Design the core of a keyless drill chuck, which joins the machine's arbor to the clamping screw. Stations run forward from its rear face. A JT33 arbor enters there (15.850 mm tapering to 14.237 over 25.4) and is driven 0.2 mm past its gauge plane. A hand-turned shell runs round the piece: its bore is 23 mm from 16 to 31.5, then 31.2. Twenty-one 4 mm balls on a 27.1 mm circle at 33.5 push forward on the piece. A guide with a 21 mm bore begins at 40.6. The screw, Tr10 x 2 left-hand, reaches back to 26.5, and its head stops against the piece at 54.5. An M5 screw's tip, 10.3 mm from the axis at station 10.3, must hold a collar on it. Thrust reaches 14 kN at the balls and 16.5 at the screw, with 12 N m. The balls run in grease. Build 5,000 a year.

The balls need a hard race and the nut thread needs toughness, so I choose 16MnCr5, turned and bored from bar, and case-harden it short of the thread. Socket, journal, race and flange are then ground in one holding, because they set the run-out.

The journal is 22.95 mm. The driven arbor swells it by about 0.01, which leaves 0.04 of play in the shell. A 31.16 mm flange, 5 mm thick, takes the balls in a 2.1 mm corner radius. The rear edge has a 0.8 mm chamfer, since the piece is pushed through the ring of balls.

Behind the socket lies a relief, 15.2 mm across and 2.5 long, for the wheel. An 11 mm room then clears the screw's tail, and the nut fills the last 13 mm, open at both ends for the threading tool. A flat-bottomed 5.2 mm pocket for the set screw is 1.2 mm deep and leaves at least 2.6 mm of wall over the socket.

The part in build123d (millimetres):

```python
"""Body."""

from math import radians, tan
from build123d import *

EDGE, ROOT_R = 0.4, 0.5  # broken edges, and radii at shoulders
JT33_BIG_D, JT33_SMALL_D, JT33_L = 15.85, 14.237, 25.4
LEAD = 2
FLANK = 15
SCREW_CHAMFER = 1.3
NUT_BORE_D, NUT_ROOT_D, NUT_ROOT_W, NUT_TURNS = 8, 10.5, 0.62, 9
NECK_BORE_D = 23
SHELL_BORE_D = 31.2
RUNNING_PLAY = 0.04
RACE_R = 2.1
BODY_L, FLANGE_AT, FLANGE_END_AT, BOSS_D = 54.5, 35.5, 40.5, 20
JOURNAL_CHAMFER = 0.8  # leads the body through the ring of balls
SWELL = 0.01  # what the driven-in arbor adds to the journal
JOURNAL_D, FLANGE_D = NECK_BORE_D - RUNNING_PLAY - SWELL, SHELL_BORE_D - RUNNING_PLAY
SOCKET_RELIEF_D, SOCKET_RELIEF_W = 15.2, 2.5
STEM_ROOM_D, NUT_AT, NUT_THREAD_AT = 11, 41.5, BODY_L - (NUT_TURNS - 1) * LEAD
POCKET_D, POCKET_R = 5.2, 10.3  # the set screw's end stands in it and keeps the collar clear of the shell
COLLAR_AT = 4.8
SET_SCREW_L = 10
SET_SCREW_Z = 5.5
DRILL_POINT = tan(radians(20))  # rise of a 140 degree point
FROM_BASE = (Align.CENTER, Align.CENTER, Align.MIN)


def half_section(*points):
    """A turned piece's half section, through (diameter, z) points."""
    return Face(Wire.make_polygon([(d / 2, z) for d, z in points]))


def corners(sketch, *points):
    """A half section's vertices at (diameter, z) points."""
    return [sketch.vertices().sort_by_distance((d / 2, z))[0] for d, z in points]


def screw_groove(root_d, root_w, mouth_d, start, turns):
    """The turns of a left-hand trapezoidal groove whose middle crosses +x at z = start."""
    mouth_w = root_w + abs(mouth_d - root_d) * tan(radians(FLANK))
    with BuildPart(mode=Mode.PRIVATE) as turn:
        with BuildLine() as path:
            Helix(LEAD, LEAD, root_d / 2, lefthand=True)
        with BuildSketch(Plane.XZ):
            Polygon((root_d / 2, -root_w / 2), (mouth_d / 2, -mouth_w / 2), (mouth_d / 2, mouth_w / 2), (root_d / 2, root_w / 2), align=None)
        sweep(path=path.line, is_frenet=True)
    return [Pos(0, 0, start + k * LEAD) * turn.part for k in range(turns)]


socket_end = JT33_L + SOCKET_RELIEF_W
room_end = NUT_AT - (STEM_ROOM_D - NUT_BORE_D) / 2 * DRILL_POINT
with BuildPart() as body:
    with BuildSketch(Plane.XZ) as half:
        add(half_section((JT33_BIG_D, 0), (JOURNAL_D, 0), (JOURNAL_D, FLANGE_AT), (FLANGE_D, FLANGE_AT), (FLANGE_D, FLANGE_END_AT),
                         (BOSS_D, FLANGE_END_AT), (BOSS_D, BODY_L), (NUT_BORE_D, BODY_L), (NUT_BORE_D, NUT_AT),
                         (STEM_ROOM_D, room_end), (STEM_ROOM_D, socket_end), (SOCKET_RELIEF_D, socket_end),
                         (SOCKET_RELIEF_D, JT33_L), (JT33_SMALL_D, JT33_L)))
        fillet(corners(half, (JOURNAL_D, FLANGE_AT)), RACE_R)
        fillet(corners(half, (BOSS_D, FLANGE_END_AT)), ROOT_R)
        chamfer(corners(half, (JT33_BIG_D, 0), (FLANGE_D, FLANGE_END_AT), (BOSS_D, BODY_L)), EDGE)
        chamfer(corners(half, (JOURNAL_D, 0)), JOURNAL_CHAMFER)
        chamfer(corners(half, (NUT_BORE_D, BODY_L)), SCREW_CHAMFER)
    revolve(axis=Axis.Z)
    with Locations(Location((POCKET_R, 0, COLLAR_AT + SET_SCREW_Z), (0, 90, 0))):
        Cylinder(POCKET_D / 2, SET_SCREW_L, align=FROM_BASE, mode=Mode.SUBTRACT)
    for turn in screw_groove(NUT_ROOT_D, NUT_ROOT_W, NUT_BORE_D - EDGE, NUT_THREAD_AT, NUT_TURNS):
        add(turn, mode=Mode.SUBTRACT)

result = body.part
```
